- Closes one side of a machine cabinet between floor and table height.
- Opening in the welded frame: 1,325 mm between posts, 628 between rails.
- Each rail has three M5 threads, 370 mm apart about the middle and 13 mm in from the outer face. They point up and down into the opening. No screw may show or be reached from outside.
- In its middle, a blanking plate of 588 x 545 mm lies flush. A backing frame, 638 x 595 mm, is spot-welded behind the panel to carry it.
- Loads: knees and trolleys, nothing structural.
- Indoors, coated. 120 a year.

The threads point into the opening, so the panel needs flanges to meet them. I fold a pan from 1.5 mm DC01, 25 mm deep on all four sides. Three 5.5 mm holes in the top flange and three in the bottom one take the screws from inside.

Those flanges also save the sheet round the cut-out. The opening is 590 x 547, which gives the plate 1 mm all round, and only 40 mm of face is left above and below it. Flat, such strips would flap.

A welded frame is never quite true. The panel is 1,321 mm long, with 2 mm at each post, and 627 high. It rests on the lower rail, and washers fill the 1 mm under the upper one, so the screws don't pull the flange out of shape.

It is powder-coated after the backing frame is welded on.

The model, in CadQuery:

```python
"""Side panel."""

import cadquery as cq

DEPTH = 1485
POST, RAIL_WIDE = 80, 80
FRAME_Z = 92
WAIST_Z = 880
OPEN_Y = DEPTH / 2 - POST
SHEET_T, PANEL_DEEP, PANEL_GAP, FLANGE_HOLE = 1.5, 25, 2, 13
SIDE_SCREW_YS = (-370, 0, 370)
FIT_GAP = 1  # between the upper rail and the panel's top; washers take it up
SIDE_PANEL_H = WAIST_Z - FRAME_Z - 2 * RAIL_WIDE - FIT_GAP
HATCH_W = 588
HATCH_H = 545
HATCH_GAP = 1
CLEARANCE = {2: 2.4, 2.5: 2.9, 3: 3.4, 4: 4.5, 5: 5.5, 6: 6.6, 8: 9, 10: 11}


def channel(plane, size, length, deep, t):
    """A sheet of size overall with a right-angle flange, inside radius t, on two opposite sides."""
    outer, inner, flat = size / 2, size / 2 - t, size / 2 - 2 * t
    return (
        cq.Workplane(plane)
        .moveTo(-flat, 0)
        .lineTo(flat, 0)
        .tangentArcPoint((outer, 2 * t), relative=False)
        .lineTo(outer, deep)
        .lineTo(inner, deep)
        .lineTo(inner, 2 * t)
        .tangentArcPoint((flat, t), relative=False)
        .lineTo(-flat, t)
        .tangentArcPoint((-inner, 2 * t), relative=False)
        .lineTo(-inner, deep)
        .lineTo(-outer, deep)
        .lineTo(-outer, 2 * t)
        .tangentArcPoint((-flat, 0), relative=False)
        .close()
        .extrude(length / 2, both=True)
    )


def pan(w, h, deep, t):
    """A sheet of w by h overall, with flanges on all four sides and open corners."""
    return channel("XY", w, h - 4 * t, deep, t).union(channel("ZY", h, w - 4 * t, deep, t))


hatch = (
    cq.Workplane("XZ")
    .rect(HATCH_W + 2 * HATCH_GAP, HATCH_H + 2 * HATCH_GAP)
    .extrude(-SHEET_T)
    .edges("|Y")
    .fillet(2 + HATCH_GAP)
)

# Screw holes in the panel's top and bottom flanges
screw_holes = (
    cq.Workplane("XY")
    .pushPoints([(x, FLANGE_HOLE) for x in SIDE_SCREW_YS])
    .circle(CLEARANCE[5] / 2)
    .extrude(SIDE_PANEL_H / 2 + 1, both=True)
)

panel = (
    pan(2 * (OPEN_Y - PANEL_GAP), SIDE_PANEL_H, PANEL_DEEP, SHEET_T)
    .cut(hatch)
    .cut(screw_holes)
)

result = panel
```
